- Closes the rear of a quadcopter's battery pack and takes every pull on its leads, so that none reaches the welded links inside.
- Datum: middle of the pack's end; x across, y down, z outward.
- The pack's end is 67.5 x 44.6 mm. A shrink sleeve folds over its rim and leaves 54 x 38 mm open.
- Two power leads, 5 mm thick, come out at x ±10.95, y 0.
- Seven 0.8 mm sense wires come out at y -2.9: four above one lead, two above the other, one alone at x 1.
- A clamp bar, 46 mm wide and 7 mm long in z, presses the leads, and the seven sense wires side by side between them at x -3 to 3, down from above with two 2.9 mm tapping screws at x ±18.5.
- A small plug, 18 x 8 mm, is taped flat on the face at y -12.
- Warm cells, hard landings, flame class V-0.
- 5,000 a year.

The plate itself is simple: 2 mm thick, with the pack's outline. The pull on the leads needs something to clamp against, so a ledge, 46 mm wide, 9 mm deep and 14 mm long, stands out under them. It passes through the sleeve's opening. Plate and ledge are moulded as one piece in ABS of class V-0.

The ledge's top has two half-round grooves of 2.2 mm radius. With the clamp bar's grooves to match, they squeeze a 5 mm lead to 4.4 mm, by 12 %. Pilot holes of 2.3 mm for the screws lie 3.5 mm from the ledge's end, under the middle of the bar.

A solid ledge would sink and warp, so it is cored out from the inside to walls of 1.8 mm, with bosses left round the screws. Under the lead holes, which are 5.6 mm wide for the first 3 mm, the wall is 1.2 mm, so the ABS must be a grade rated V-0 at that thickness. A 1 mm fillet strengthens the ledge's root.

Each lead hole opens upward in a slot for the sense wires, and the single wire has a 3 mm hole of its own. The face above stays flat for the plug.

The model, in CadQuery:

```python
"""Pack rear. The end plate, with a hollow ledge on which the leads are clamped."""

import cadquery as cq

PACK_H = 45
DRAFT, LEAST_DRAFT = 1, 0.6  # of the mouldings
SUPPLY_D = 5
HOLDER_PLAY = 0.3
CELL_D = 21.7
CELL_PITCH = 22.9
WRAP_T = 0.2
PACK_R = 2.5
CORE_W, CORE_H = 2 * CELL_PITCH + CELL_D, PACK_H - 2 * WRAP_T
END_T = 2
LEAD_X = CELL_PITCH / 2 - 0.5
LEDGE_WALL = 1.8
LEDGE_R = 1
LEDGE_SIZE = (46, 9, 14)
GRIP_L = 7
GRIP_PINCH = 0.6
GRIP_SCREW_X = 18.5
GRIP_HOLES = (2.3, 3.2)
CORE_D = 0.8
CORE_PITCH = 1
TAP_Z = (SUPPLY_D + CORE_D) / 2
TAP_HOLE = 3


def both(points):
    """Each point and its mirror image across the middle plane."""
    return [(side * x, *rest) for x, *rest in points for side in (1, -1)]


LEADS = both([(LEAD_X, 0)])


def make_pack_front():
    return (
        cq.Workplane("XY")
        .box(CORE_W, CORE_H, END_T, centered=(True, True, False))
        .edges("|Z")
        .fillet(PACK_R)
    )


def ledge_pocket():
    """The ledge is cored out from the inside, up to the bosses of the clamp's screws."""
    width, depth, length = LEDGE_SIZE
    plan = (
        cq.Sketch()
        .push([(0, depth / 2)])
        .rect(width - 2 * LEDGE_WALL, depth - 2 * LEDGE_WALL)
        .reset()
        .push(LEADS)
        .circle((SUPPLY_D - GRIP_PINCH) / 2 + LEDGE_WALL, mode="s")
        .reset()
        .vertices()
        .fillet(LEDGE_WALL / 2)
        .reset()
    )
    bosses = (
        cq.Workplane("XY", origin=(0, 0, END_T + length - GRIP_L + 0.5))
        .pushPoints(both([(width / 2, depth / 2)]))
        .rect(width - 2 * GRIP_SCREW_X + GRIP_HOLES[0] + 2 * LEDGE_WALL, depth)
        .extrude(GRIP_L, taper=-DRAFT)
    )
    return (
        cq.Workplane("XY")
        .placeSketch(plan)
        .extrude(END_T + length - LEDGE_WALL, taper=LEAST_DRAFT)
        .cut(bosses)
    )


ledge = (
    cq.Workplane("XY", origin=(0, 0, END_T))
    .placeSketch(cq.Sketch().rect(LEDGE_SIZE[0], 2 * LEDGE_SIZE[1]).vertices().fillet(LEDGE_R).reset())
    .extrude(LEDGE_SIZE[2], taper=LEAST_DRAFT)
    .intersect(
        cq.Workplane("XY").box(
            2 * LEDGE_SIZE[0], 2 * LEDGE_SIZE[1], 2 * LEDGE_SIZE[2], centered=(True, False, False)
        )
    )
)

part = (
    make_pack_front()
    .union(ledge)
    .edges(
        cq.selectors.BoxSelector(
            (-LEDGE_SIZE[0] / 2 - 1, -1, END_T - 0.1),
            (LEDGE_SIZE[0] / 2 + 1, LEDGE_SIZE[1] + 1, END_T + 0.1),
        )
    )
    .fillet(LEDGE_R)
)

leads = (
    cq.Workplane("XY")
    .pushPoints(LEADS)
    .circle((SUPPLY_D - GRIP_PINCH) / 2)
    .extrude(END_T + LEDGE_SIZE[2])
)
sockets = (
    cq.Workplane("XY")
    .pushPoints(LEADS)
    .circle(SUPPLY_D / 2 + HOLDER_PLAY)
    .extrude(END_T + LEDGE_R)
)
# the sense wires come out over the power leads, and the single one through a hole of its own
wires = (
    cq.Workplane("XY")
    .pushPoints(both([(LEAD_X, -(TAP_Z + CORE_D) / 2)]))
    .rect(4 * CORE_PITCH + HOLDER_PLAY, TAP_Z + CORE_D)
    .extrude(END_T + LEDGE_R)
)
tap = (
    cq.Workplane("XY")
    .center(CORE_PITCH, -TAP_Z)
    .circle(TAP_HOLE / 2)
    .extrude(END_T + LEDGE_R)
)
screws = (
    cq.Workplane("XZ", origin=(0, 0, END_T + LEDGE_SIZE[2] - GRIP_L / 2))
    .pushPoints(both([(GRIP_SCREW_X, 0)]))
    .circle(GRIP_HOLES[0] / 2)
    .extrude(-LEDGE_SIZE[1])
)

result = part.cut(leads).cut(sockets).cut(wires).cut(tap).cut(ledge_pocket()).cut(screws)
```
